This latch keeps the hinged front cover of a ball-shaped instrument shield shut against the fixed rear half. It turns on the cover and catches a post on the rear half.

- The ball is 532 mm across. Pivot and post both point straight out from its centre, 9.6° apart and at the same height, 33° above the ball's middle.
- Pivot: 6 mm shoulder. The latch's underside sits 1.6 mm above the ball there, with 2.9 mm up to the pivot's head, of which a wave washer takes 0.5 mm.
- Post: 6 mm neck from 2 to 11 mm above the ball, under a 10 mm head.
- Once latched, the cover may move out by no more than 0.5 mm under a pull of 25 N.
- It is worked with one finger and must stay latched unaided.
- Laboratory air. 40 a year.

A flat strip can do this on a round ball, because the post's long neck takes up the rise: 46 mm from the pivot, the strip crosses it about 6 mm above the skin. So the hook is simply laser-cut from 2 mm stainless 304 and tumbled, with no bend and no coating. With the wave washer it fits under the pivot's head with 0.4 mm to spare.

It is 80 mm long and 16 mm wide, with a 6.2 mm pivot hole. The slot opens downward when latched, so the hook drops over the neck and its own weight keeps it there. At 7.6 mm the slot goes on easily but cannot pass the 10 mm head. It is set 0.3 mm towards the pivot, which leaves about 0.3 mm before its far side holds the post.

Above the slot 4.2 mm of metal remains. At 25 N it sees 25 x 5.9/5.9 + 25/8.4 = 28 MPa. The 23 mm beyond the slot is for the finger.

The model, in OpenSCAD:

```openscad
// Hook, with its pivot at the origin and the post toward +x.
// z = 0 is its underside, 1.6 mm above the ball at the pivot; +y points down when latched.

$fn = 96;

BALL_R = 266;
SHEET = 2;
TAB_AZ = 6.5;
TAB_EL = 33;
HOOK_AZ = 185;
HOOK_Z = 1.6;
eps = 0.01;

// A place on the ball.
function on_ball(az, el, r) =
    r * [cos(el) * cos(az), cos(el) * sin(az), sin(el)];

apart = acos(on_ball(HOOK_AZ, TAB_EL, 1) * on_ball(180 - TAB_AZ, TAB_EL, 1));
reach = (BALL_R + HOOK_Z + SHEET / 2) * tan(apart) - 0.3;

// A slot along x, centred, with its length taken between the arc centres.
module slot(length, width) {
    hull()
        for (x = [-length / 2, length / 2])
            translate([x, 0])
                circle(d = width);
}

module hook() {
    difference() {
        linear_extrude(SHEET)
            translate([32, 0])
                slot(64, 16);

        translate([0, 0, -eps])
            linear_extrude(SHEET + 2 * eps) {
                translate([reach, 5])
                    rotate(90)
                        slot(10, 7.6);
                circle(3.1);
            }
    }
}

hook();
```
